In a robot's spring balancer, this part links the plate that compresses the springs with the eye that pulls on the arm. It carries 10.5 to 23 kN in tension at every stroke of up to 214 mm, all day, in dusty halls; 1,500 are needed a year. Measured along the barrel from its pivot axis, a bronze guide bush of 50 mm bore lies at 280 to 330 mm; with the arm upright the plate's seat is at −105 mm and the eye's face at 335 mm; the plate's seat is the floor of a recess 50 mm across and 8 mm deep, which centres the plate on the rod; the plate is 32 mm thick there, with a 25 mm hole, and is held by an M24 × 2 lock nut 22 mm high, while the eye has an M24 × 2 thread 37 mm deep.

The seats set the length between shoulders: 335 + 105 = 440 mm. That middle is the sliding surface, so it is 49.91 mm across, 0.09 mm under the bush's bore, ground and hard-chromed against dust and wear. The rod is 42CrMo4 bright bar, turned at both ends.

Both ends carry M24 × 2. The rear one is 58 mm long: 32 for the plate, 22 for the nut and 4 to spare. The front one is 34 mm, so the eye tightens against the shoulder before the thread bottoms.

Next to each shoulder a relief 5 mm long and 21 mm across lets the thread run out and the mating face sit flat. It is also the weakest section: 23,000 N / 346 mm² = 66 N/mm², low enough for a load that comes and goes at every stroke. The step from 24 to 50 mm gives both neighbours a broad shoulder.

The part in FreeCAD (millimetres):

```python
"""Balancer rod. z = 0 is its rear end, 163 mm behind the barrel's pivot axis with the arm upright; z runs towards the eye."""

import FreeCAD as App
import Part
from FreeCAD import Vector

LEAD = 0.5                                      # lead-in chamfers
BUSH_PLAY = 0.09
ROD_D, ROD_LENGTH, ROD_THREAD, ROD_PITCH = 50, 440, 24, 2
ROD_ENDS, RELIEF = (58, 34), 5


def spun(profile):
    """A profile (r, z) revolved about the z axis."""
    points = [Vector(r, 0, z) for r, z in profile]
    half = Part.Face(Part.makePolygon(points + points[:1]))
    return half.revolve(Vector(0, 0, 0), Vector(0, 0, 1), 360)


ROD = [(ROD_THREAD, ROD_ENDS[0]), (ROD_D - BUSH_PLAY, ROD_ENDS[0] + ROD_LENGTH), (ROD_THREAD, sum(ROD_ENDS) + ROD_LENGTH)]
ROD_RELIEFS, RELIEF_D = (ROD[0][1] - RELIEF, ROD[1][1]), ROD_THREAD - 1.5 * ROD_PITCH

(thread_r, body_r), relief_r = (ROD[0][0] / 2, ROD[1][0] / 2), RELIEF_D / 2
body_start, body_end, rod_end = [end for d, end in ROD]

rod = spun([
    (0, 0),
    # rear thread and its relief
    (thread_r - LEAD, 0),
    (thread_r, LEAD),
    (thread_r, ROD_RELIEFS[0]),
    (relief_r, ROD_RELIEFS[0]),
    (relief_r, body_start),
    # body
    (body_r - LEAD, body_start),
    (body_r, body_start + LEAD),
    (body_r, body_end - LEAD),
    (body_r - LEAD, body_end),
    # front relief and thread
    (relief_r, ROD_RELIEFS[1]),
    (relief_r, ROD_RELIEFS[1] + RELIEF),
    (thread_r, ROD_RELIEFS[1] + RELIEF),
    (thread_r, rod_end - LEAD),
    (thread_r - LEAD, rod_end),
    (0, rod_end),
])

result = rod
Part.show(result)
```
